Lift chains on our truck end in an adjustable anchor at each end; with two chains that makes 600 a year.

The anchor passes through a 17 mm hole in a 20 mm steel plate, and the chain pulls it upward, away from the plate. Datum: the plate's underside, on the hole's axis. The chain ends in two packs of link plates, centred 3.3 mm to each side of the axis, and each pack needs a slot of 3.5 mm. The plates are 13.7 mm deep and rounded about their pin, which is 5.08 mm in diameter and crosses both packs.

Each chain pulls with 7 kN at full load and breaks at 44 kN. The fitter must be able to take up at least 10 mm of stretch from the plate, and then lock the setting. Above the plate, nothing else is in the way within 28 mm of the axis. Below it, the room ends 40 mm under the datum, where the truck's support arm lies when the forks are down. From 10 mm under the datum, the arm's doubler also stands 22.5 mm to one side of the axis.

The anchor is a bolt whose head is a fork for the chain. It is turned from 42CrMo4 in one piece, so the anchor itself has no weld.

The 16 mm shank takes an M16 nut on each side of the plate. The lower nut holds the load and the upper one locks it. The shank runs from 20 mm below the datum to 50 mm above, which leaves 15 mm between upper nut and head for taking up stretch. With all of that taken up, the shank's end is 35 mm below the datum, 5 mm clear of the support arm. The lower nut reaches 14 mm from the axis, so it passes the doubler with 8 mm to spare. At 7 kN the thread sees 7,000 / 157 mm² = 45 MPa.

The head is 26 mm in diameter. Two milled slots leave a middle tongue of 3.1 mm between the link packs. It takes half the pull, so the pin presses on it with 3,500 / (5.08 x 3.1) = 222 MPa; that is the reason for the alloy steel. The pin hole is reamed to 5.1 mm, 7 mm above the slots' floor, so the rounded links can turn. The surface is blackened.

CAD program (build123d, mm):

```python
"""Chain anchor."""

import math
from build123d import *

CHAIN_PIN_Z, CHAIN_PIN_HOLE, CHAIN_SLOT = 77, 5.1, (3.3, 3.5, 70)  # x, width and floor of the slots for its inner link
CHAIN_ANCHOR = dict(outside=[(13, -20), (16, -18.5), (16, 50), (26, 50), (26, 83), (22, 85)])
RIGHT = (1, 0, 0)
AFT = (0, 1, 0)
UP = (0, 0, 1)
SIDES = (1, -1)
CUT = Mode.SUBTRACT


def oblong(us, vs, r=0):
    return [(us[0], vs[0], r), (us[1], vs[0], r), (us[1], vs[1], r), (us[0], vs[1], r)]


def span(size, mid=0):
    return mid - size / 2, mid + size / 2


def outline(corners):
    """A face through corners (u, v) or (u, v, fillet radius)."""
    points = [Vector(c[0], c[1]) for c in corners]
    edges, ends = [], []
    for k, (p, corner) in enumerate(zip(points, corners)):
        r = corner[2] if len(corner) > 2 else 0
        a, b = (points[k - 1] - p).normalized(), (points[(k + 1) % len(points)] - p).normalized()
        half = math.acos(max(-1, min(1, a.dot(b)))) / 2
        ends.append((p + a * (r / math.tan(half)), p + b * (r / math.tan(half))))
        if r:
            edges.append(Edge.make_three_point_arc(ends[k][0], p + (a + b).normalized() * (r / math.sin(half) - r), ends[k][1]))
    edges += [Edge.make_line(ends[k - 1][1], ends[k][0]) for k in range(len(points)) if (ends[k - 1][1] - ends[k][0]).length > 1e-6]
    face = Face(Wire.combine(edges)[0])
    return face if face.normal_at().Z > 0 else -face


def facing(at, way):
    """The place at a point whose z axis points along way."""
    return Plane(at, x_dir=AFT if abs(Vector(way).X) > 0.9 else RIGHT, z_dir=way).location


def block(xs, ys, zs, mode=Mode.ADD):
    with Locations((sum(xs) / 2, sum(ys) / 2, sum(zs) / 2)):
        Box(abs(xs[1] - xs[0]), abs(ys[1] - ys[0]), abs(zs[1] - zs[0]), mode=mode)


def bosses(d, spots, way, length, mode=Mode.ADD):
    with Locations(*[facing(p, way) for p in spots]):
        Cylinder(d / 2, length, align=(Align.CENTER, Align.CENTER, Align.MIN), mode=mode)


def holes(d, spots, way, depth, countersink=0):
    bosses(d, spots, way, depth, CUT)
    if countersink:
        with Locations(*[facing(p, way) for p in spots]):
            Cone(countersink / 2, d / 2, (countersink - d) / 2, align=(Align.CENTER, Align.CENTER, Align.MIN), mode=CUT)


def half_section(outside, bore=()):
    """The sketch that is revolved about z, from (diameter, z) lists; a bore may be blind at its high end."""
    low, high = outside[0][1], outside[-1][1]
    inner = list(bore) or [(0, low), (0, high)]
    if inner[-1][1] < high:
        inner += [(0, inner[-1][1]), (0, high)]
    return Plane.XZ * outline([(c[0] / 2, *c[1:]) for c in [*outside, *inner[::-1]]])


def turned(outside, bore=(), grooves=(), recesses=()):
    revolve(half_section(outside, bore), Axis.Z)
    for d, z0, z1 in grooves:
        revolve(Plane.XZ * outline(oblong((d / 2, d), (z0, z1))), Axis.Z, mode=CUT)
    for d, z0, z1 in recesses:
        holes(d, [(0, 0, z0)], UP, z1 - z0)


x, width, floor = CHAIN_SLOT
with BuildPart() as anchor:
    turned(**CHAIN_ANCHOR)
    holes(CHAIN_PIN_HOLE, [(-13, 0, CHAIN_PIN_Z)], RIGHT, 26)
    for s in SIDES:
        block(span(width, s * x), span(26), (floor, floor + 20), CUT)

result = anchor.part
```
